- White front skin of a lobby robot, 150 a year. Datum: robot's axis on the floor; angles from the front; mm.
- Fixing: M4 rubber nuts at ±81.5°; faces at radius 255.2, 202 high, and radius 252.2, 346 high.
- Below: bumper, radius 275, top at 113. Behind: a rear skin, meeting at y = −30.
- Inside: tapered grey hood, its face at y = −248 when 293 high, and x = ±214 when 436 high. It carries 3 mm foam tape, to be squeezed by a fifth. The skin's top edge follows these heights, and carries a light strip 6 wide with a 2.5 mm lead.
- Laser scanner: its middle at y = −200; window 145 to 169 high; clear view 60° each way.
- Sonar pairs, 13 across, 20 apart: 0° and ±70° at 213, upright; ±32° at 226, level. Two 22 mm sensors: ±35° at 266.
- Knocks from luggage; wiped with detergent.

A large skin at 150 a year suits vacuum forming: the tool is cheap, and ABS takes knocks and paint. The wall is 3 mm thick once formed. Front and rear skins are formed as one tub, 520 mm across and 404 mm deep: in a frame 620 mm square, 0.38 m² of sheet stretches to about 0.90 m², or 2.35 times. The sheet therefore starts at 8 mm, which leaves 3.4 mm on average; the first tubs are to be measured where they come out thinnest. The wall leans in by 1.2°, which lets it leave the tool; from a radius of 260 mm at its foot it reaches the nuts' faces at both heights. The foot is 116 mm high, 3 mm over the bumper.

It is formed as a tub and parted at the seam, with 0.5 mm left on this side. The top edge climbs from 291 to 436 mm, with a 20 mm round. The opening stands 2.4 mm off the hood, which squeezes the tape by a fifth. Across the front the round alone would be no proper seat for the light strip: out to about 60° each way the hood comes so near the skin's face that the round falls away under the strip's outer edge, by 4 mm at the front and by about 11 mm near 28°, where that edge stands level with the face. A PA12 bed therefore fills that corner, shaped to the round beneath, with its top 0.1 mm under the edge's height for the adhesive. It reaches 3 mm out from the opening, which leaves 0.6 mm of the strip's width free and keeps the bed inside the skin's face. It is printed in two halves and bonded on before painting; the program draws it as one with the skin.

The scanner's slot is 462 × 36 mm, from 138 to 174 mm high, and reaches 63° to each side, counted round the robot's axis. From the scanner, 200 mm ahead of the axis, it clears the window's whole height to 106° each way. Its lower corners sweep up with 30 mm radii. Sensor holes are drilled in a jig after forming, square to the wall, so they do not depend on how the sheet stretched.

The part in CadQuery (millimetres):

```python
"""Front shell."""

import math
import cadquery as cq

WALL, PANEL_GAP = 3, 1
SHELL_R, SHELL_Z, SHELL_LEAN, SEAM_Y = 260, 116, 1.2, -30
RIM_ARC, RIM_BLEND, RIM_ROUND, RIM_GAP = ((-300, 266), (-62, 412), (66, 520)), 110, 20, 2.4  # y, z of the rim; level toward the rear
SLOT_HALF = 231
SLOT_Z = 138
SLOT_TOP = 174
SLOT_SWEEP = 30
SLOT_CORNER = 5
SONAR_D = 13
SONAR_PITCH = 20
EYE_HOLE = 22.5
EYE_AZ = 35
EYE_Z = 266
SONARS = ((0, 213, 0), (32, 226, 90), (-32, 226, 90), (70, 213, 0), (-70, 213, 0))  # azimuth, height, turn of the pair
RAIL_AZ, SHELL_SCREW_Z = (81.5, -81.5), (202, 346)
HOOD_ROWS = ((285, 0, 234, -249, 238, -25, 2.15, 2.1), (713, 6, 177, -189, 158, -25, 2.75, 2.5), (740, 0, 141, -126, 130, -15, 2.7, 2.5))
HOOD_ROUND = 10
RING_POINTS = 36
FRONT = 18
HOOD_TOP = HOOD_ROWS[2][0]
STRIP_T = 6
STRIP_ENDS = 8
BED_W, BED_DROP = 3, 0.1  # the light strip's bonded PA12 bed: width beyond the opening, and depth of its top under the rim
LEAD_D = 4
LEAD_LEAN = 12
CLEAR = {3: 3.4, 4: 4.5, 5: 5.5, 6: 6.6, 10: 11}  # clearance holes of metric screws
SIDES = (1, -1)

# centres of the rim's long arc and of the blend that levels it, in y and z
rim_arc = cq.Edge.makeThreePointArc(*[cq.Vector(y, z, 0) for y, z in RIM_ARC])
ARC_Y, ARC_Z, ARC_R = rim_arc.arcCenter().x, rim_arc.arcCenter().y, rim_arc.radius()
BLEND_Z = RIM_ARC[2][1] - RIM_BLEND
BLEND_Y = ARC_Y + math.sqrt((ARC_R + RIM_BLEND) ** 2 - (ARC_Z - BLEND_Z) ** 2)


def sin(a):
    return math.sin(math.radians(a))


def cos(a):
    return math.cos(math.radians(a))


def tan(a):
    return math.tan(math.radians(a))


def polar(az, r, z=0):
    return cq.Vector(r * sin(az), -r * cos(az), z)


def ring(z, slope, half, front, rear, widest, full_front, full_rear):
    points = []
    for k in range(RING_POINTS):
        s, c = sin(360 * k / RING_POINTS), cos(360 * k / RING_POINTS)
        n, reach = (full_rear, rear - widest) if c > 0 else (full_front, widest - front)
        r = (abs(s) ** n + abs(c) ** n) ** (-1 / n)
        y = widest + reach * r * c
        points.append(cq.Vector(half * r * s, y, z + y * tan(slope)))
    return points


def hood_sides(depth=0):
    """The hood's side lines at a depth under its face, each from the foot to the start of the rounded crease."""
    (foot, crease, top), up = [ring(*row) for row in HOOD_ROWS], cq.Vector(0, 0, 1)
    sides = []
    for i in range(RING_POINTS):
        j = (i + 1) % RING_POINTS
        side = (foot[i - 1] - foot[j]).cross(crease[i] - foot[i]).normalized()
        low = foot[i] - (side - up * side.z) * (depth / (1 - side.z**2))

        along = crease[i - 1] - crease[j]
        below = along.cross(crease[i] - foot[i]).normalized()
        above = along.cross(top[i] - crease[i]).normalized()
        centre = crease[i] - (below + above) * (HOOD_ROUND / (1 + below.dot(above)))
        sides.append((low, centre + below * (HOOD_ROUND - depth)))
    return sides


def rim_turn(depth=0):
    """The y at which the rim's arc runs into the blend."""
    return ARC_Y + (BLEND_Y - ARC_Y) * (ARC_R + depth) / (ARC_R + RIM_BLEND)


def rim_z(y, depth=0):
    """The rim's height at y."""
    if y <= rim_turn(depth):
        return ARC_Z - math.sqrt((ARC_R + depth) ** 2 - (y - ARC_Y) ** 2)
    if y < BLEND_Y:
        return BLEND_Z + math.sqrt((RIM_BLEND - depth) ** 2 - (y - BLEND_Y) ** 2)
    return RIM_ARC[2][1] - depth


def under_rim(depth=0):
    """All that lies under the white rim."""
    start, middle, turn = RIM_ARC[0][0], RIM_ARC[1][0], rim_turn(depth)
    blend_middle = (turn + BLEND_Y) / 2
    top = RIM_ARC[2][1] - depth
    return (
        cq.Workplane("YZ")
        .moveTo(start, rim_z(start, depth))
        .threePointArc((middle, rim_z(middle, depth)), (turn, rim_z(turn, depth)))
        .threePointArc((blend_middle, rim_z(blend_middle, depth)), (BLEND_Y, top))
        .lineTo(-start, top)
        .lineTo(-start, 0)
        .lineTo(start, 0)
        .close()
        .extrude(2 * SHELL_R, both=True)
    )


def rim_line(off):
    """Where the hood, grown by off, meets the rim."""
    points = []
    for low, high in hood_sides(-off):
        p = low
        for _ in range(8):
            p = low + (high - low) * ((rim_z(p.y) - low.z) / (high.z - low.z))
        points.append(p)
    return points


def hood_core(off, z0):
    """An upright core with the outline of the rim line, from z0 to the hood's top."""
    return (
        cq.Workplane("XY", origin=(0, 0, z0))
        .spline(
            [(p.x, p.y) for p in rim_line(off)],
            periodic=True,
            parameters=list(range(RING_POINTS + 1)),
            makeWire=True,
        )
        .extrude(HOOD_TOP - z0)
    )


def shell_r(z, depth=0):
    return SHELL_R - depth - (z - SHELL_Z) * tan(SHELL_LEAN)


def on_shell(az, z):
    """The plane that touches the white shell; its z points out and its y up the wall."""
    out = polar(az, cos(SHELL_LEAN), sin(SHELL_LEAN))
    return cq.Plane(polar(az, shell_r(z), z), cq.Vector(cos(az), sin(az), 0), out)


def white_body(depth=0, foot=SHELL_Z):
    top = HOOD_TOP
    return (
        cq.Workplane("YZ")
        .polyline([(0, foot), (shell_r(foot, depth), foot), (shell_r(top, depth), top), (0, top)])
        .close()
        .revolve(360, (0, 0, 0), (0, 1, 0))
        .intersect(under_rim(depth))
        .edges()
        .filter(
            lambda e: e.BoundingBox().zmin > SLOT_TOP
            and math.hypot(e.positionAt(0.5).x, e.positionAt(0.5).y) > SHELL_R - RIM_ROUND
        )
        .fillet(RIM_ROUND - depth)
    )


def strip_lead():
    """Where the light strip's lead goes down through the rim, near its right end."""
    a, b = rim_line(STRIP_T - LEAD_D / 2)[FRONT + STRIP_ENDS - 1 : FRONT + STRIP_ENDS + 1]
    at = a * 0.25 + b * 0.75
    out = cq.Vector(0, a.z - b.z, b.y - a.y).normalized() + cq.Vector(tan(LEAD_LEAN), 0, 0)
    return cq.Vector(at.x, at.y, rim_z(at.y)), out.normalized()


def shell_holes():
    """Diameter, centre and outward direction of each round hole in the front shell."""
    planes = [(CLEAR[4], on_shell(az, z)) for az in RAIL_AZ for z in SHELL_SCREW_Z]
    planes += [(EYE_HOLE, on_shell(s * EYE_AZ, EYE_Z)) for s in SIDES]
    holes = [(d, plane.origin, plane.zDir) for d, plane in planes]
    for az, z, turn in SONARS:
        plane = on_shell(az, z)
        along = plane.xDir if turn else plane.yDir
        holes += [(SONAR_D, plane.origin + along * (s * SONAR_PITCH / 2), plane.zDir) for s in SIDES]
    return holes + [(LEAD_D, *strip_lead())]


def drills(holes):
    return cq.Compound.makeCompound(
        [cq.Solid.makeCylinder(d / 2, 4 * WALL, at - out * (3 * WALL), out) for d, at, out in holes]
    )


# A core that is wider than the hood's opening by the bed, and ends just under the rim. Only the bed stands out of the rounded body.
strip_bed = hood_core(RIM_GAP + BED_W, SLOT_TOP).intersect(under_rim(BED_DROP))

# Both white shells, before they are parted at the seams.
white_tub = (
    white_body()
    .union(strip_bed)  # drawn as one with the skin
    .cut(white_body(WALL, SHELL_Z - 1))
    .cut(hood_core(RIM_GAP, 0))
)

rear = cq.Workplane("XY", origin=(0, SEAM_Y - PANEL_GAP / 2, 0)).box(
    3 * SHELL_R, 2 * SHELL_R, HOOD_TOP, centered=(True, False, False)
)

scanner_slot = (
    cq.Workplane("XY", origin=(0, -(SHELL_R + 1), SLOT_Z))
    .box(2 * SLOT_HALF, SHELL_R + 1, SLOT_TOP - SLOT_Z, centered=(True, False, False))
    .edges("|Y and <Z")
    .fillet(SLOT_SWEEP)
    .edges("|Y and >Z")
    .fillet(SLOT_CORNER)
)

result = white_tub.cut(rear).cut(scanner_slot).cut(drills(shell_holes()))
```
